- When a robot backs into its dock, this part passes the charging current: 8 A, behind a 10 A fuse.
- Datum: inner face of a 2.5 mm plastic panel, on the contact's axis.
- The dock's sprung probe meets it 38.3 mm outside the datum, up to 5 mm off the axis.
- The second contact's axis is 60 mm away.
- Inside: an M5 ring terminal, clamped against a 15 mm washer. A wave washer between that washer and the panel needs a 0.7 mm gap.
- The terminal's screw is tightened from inside, with nothing to hold the contact outside.
- The clamped joint must not loosen as the plastic creeps.
- Touched by hands and damp cloths; 4,000 a year.

Plastic under a clamped terminal creeps, the joint loosens and then heats. So the neck is 3.2 mm long in a 2.5 mm panel: it stands 0.7 mm proud, and the screw clamps washer and terminal on metal alone. The wave washer in that gap pulls the shoulder against the panel.

The neck is 10 mm across with two flats at 8 mm, which stop the contact from turning in the panel's matching hole while its M5 screw is tightened, but only gently. At the 2 N m usual for an M5 terminal, the flats' corners, 6 mm apart, would press on the 2.5 mm plastic with 2000 / 6 = 333 N each and round the hole out. So the screw gets 0.6 N m, set on a torque driver: 100 N at each corner, which the plastic bears, and a clamping force of about 0.6 / (0.2 × 0.005) = 600 N, ample for 8 A. The thread is 12 mm deep.

Outside, the body is 16 mm in diameter. Its 1.5 mm chamfer leaves a flat face 13 mm across, so a probe 5 mm off the axis still lands on it. The whole part is 39 mm long.

Free-cutting C360 brass turns quickly and conducts well enough for 8 A; only the flats need milling. Nickel plating keeps the face from tarnishing under hands and cloths.

The part in FreeCAD (millimetres):

```python
"""Charge contact. Its neck stands proud of the panel, so that the terminal is clamped on metal alone; a wave washer draws its shoulder onto the panel.
z runs outward from the neck's inner end, which lies 0.7 inside the datum, the panel's inner face."""

import FreeCAD as App
import Part
from FreeCAD import Vector

THIN = 2.5
CHARGE_D = 16
CHARGE_NECK = 10
CHARGE_FLATS = 8
CHARGE_L = 39
WAVE_GAP = 0.7
Z = Vector(0, 0, 1)


def holes(body, d, starts, way, depth):
    return body.cut([Part.makeCylinder(d / 2, depth, p, way) for p in starts])


def charge_neck(length):
    """Its two flats keep a charge contact from turning."""
    neck = Part.makeCylinder(CHARGE_NECK / 2, length)
    flats = Part.makeBox(CHARGE_D, CHARGE_FLATS, length, Vector(-CHARGE_D / 2, -CHARGE_FLATS / 2, 0))
    return neck.common(flats)


POST_THREAD = 12
CHARGE_NECK_L = THIN + WAVE_GAP

r = CHARGE_D / 2
barrel = Part.makeCylinder(r, CHARGE_L - 1.5 - CHARGE_NECK_L, Vector(0, 0, CHARGE_NECK_L))
tip = Part.makeCone(r, r - 1.5, 1.5, Vector(0, 0, CHARGE_L - 1.5))
p = barrel.multiFuse([tip, charge_neck(CHARGE_NECK_L)]).removeSplitter()
p = holes(p, 4.2, [Vector(0, 0, 0)], Z, POST_THREAD + 3)
p = holes(p, 5, [Vector(0, 0, 0)], Z, POST_THREAD)

result = p
Part.show(result)
```
